Four of these per machine (600 a year) carry the suction cups of a glazing robot. Distances run outward from the axis that the pane turns about.

Each arm is fixed to a steel stub, 28 mm wide and 30 mm thick, that reaches out to 150 mm. The stub has M10 threads at 85 and 130 mm in its front face. There are eight stubs, 45° apart, and users move the arms among them to suit the pane.

A cup holder with a 42 × 42 mm opening slides along the arm. It locks from the front with a 6.8 mm pin, at 220 to 520 mm in steps of 50. A holder that somebody forgot to lock must not slide off. If one vacuum circuit fails, two arms carry a 575 kg pane, 2.82 kN each. Wet sites.

A square tube fits both neighbours: 40 × 40 × 4 mm slides inside the holder with 2 mm to spare, and its 32 mm inside slips over the stub. It is sawn from S355 section, drilled, welded, tapped and zinc plated, which suits a sliding surface better than paint.

The worst load bends it where the stub ends: 2.82 kN × (520 - 150) mm = 1.04 kNm. On 5.8 cm³ that is 180 MPa, half of yield.

That sum needs the stub's sides to hold the tube, but they stand 2 mm clear of a plain one, whose two screws would take the whole moment: 2.82 kN × (520 - 85) / 45 = 27 kN across the outer one, where an M10 of class 8.8 shears at about 28 kN. So a steel strip lies inside each side wall, 24 mm wide, about 1.8 mm thick and 94 mm long from the inner end, welded at that end and through a 10 mm hole in the wall. The welding is done over a copper bar, so that no weld stands out towards the stub, and the tube's own seam goes to the back, where the stub leaves 2 mm. The holes are 110 mm out, where the moment is only 1.04 kNm × (110 - 56) / 94 = 0.60 kNm: on the 4.5 cm³ that two open holes leave, 133 MPa. Each wall of the tube may be 0.4 mm over or under size, so the strips' thickness is picked for each batch of tube, to leave 0.1 to 0.5 mm of play in all. With at most 0.5 mm, the walls bear on the stub before the screws touch their holes.

The tube starts 56 mm out, because 40 mm arms on neighbouring stubs would touch at 48 mm. It is 560 mm long. Two 11 mm holes in the front wall take the M10 screws into the stub. Seven 7 mm holes in the same wall receive the locking pin. Near the outer end an M5 thread in the back wall takes a screw, whose head stops a loose holder.

The model, in CadQuery, shows the weld holes open:

```python
"""Cross arm."""

import cadquery as cq

TUBE_CORNER = 6
CLEAR = {3: 3.4, 4: 4.5, 5: 5.5, 6: 6.6, 8: 9, 10: 11, 12: 13.5, 16: 17.5}
ARM_SECTION = (40, 40, 4)
ARM_START = 56
ARM_LONG = 560
ARM_BOLTS = (85, 130)
STRIP = (94, 1.8, 24)  # inside each side wall, so that the stub holds the tube; the thickness is picked for each batch of tube
STRIP_WELD_AT, STRIP_WELD_D = 110, 10  # a hole in each side wall, through which its strip is welded


def box_tube(section, corner, start, end):
    """A box section along x."""
    w, h, wall = section
    plane = cq.Workplane("XY", origin=(start, 0, 0))
    along = (False, True, True)
    outer = plane.box(end - start, w, h, centered=along).edges("|X").fillet(corner)
    inner = (
        plane.box(end - start, w - 2 * wall, h - 2 * wall, centered=along)
        .edges("|X")
        .fillet(corner - wall)
    )
    return outer.cut(inner)


ARM_STOPS, ARM_STOP_D = range(220, 521, 50), 7  # holes for the holder's locking pin
ARM_END_STOP = ARM_START + ARM_LONG - 22  # a screw's head at the back keeps a loosened holder on its arm

bolts = cq.Workplane("XY").pushPoints([(r, 0) for r in ARM_BOLTS]).circle(CLEAR[10] / 2).extrude(ARM_SECTION[1])
stops = cq.Workplane("XY").pushPoints([(r, 0) for r in ARM_STOPS]).circle(ARM_STOP_D / 2).extrude(ARM_SECTION[1])
end_stop = cq.Workplane("XY").center(ARM_END_STOP, 0).circle(5 / 2).extrude(-ARM_SECTION[1])
strip_welds = cq.Workplane("XZ").center(STRIP_WELD_AT, 0).circle(STRIP_WELD_D / 2).extrude(ARM_SECTION[0], both=True)

strip_y = ARM_SECTION[0] / 2 - ARM_SECTION[2] - STRIP[1] / 2
strips = (
    cq.Workplane("XY")
    .pushPoints([(ARM_START + STRIP[0] / 2, side * strip_y) for side in (-1, 1)])
    .box(*STRIP)
)

result = (
    box_tube(ARM_SECTION, TUBE_CORNER, ARM_START, ARM_START + ARM_LONG)
    .cut(bolts)
    .cut(stops)
    .cut(end_stop)
    .cut(strip_welds)
    .union(strips)
)
```
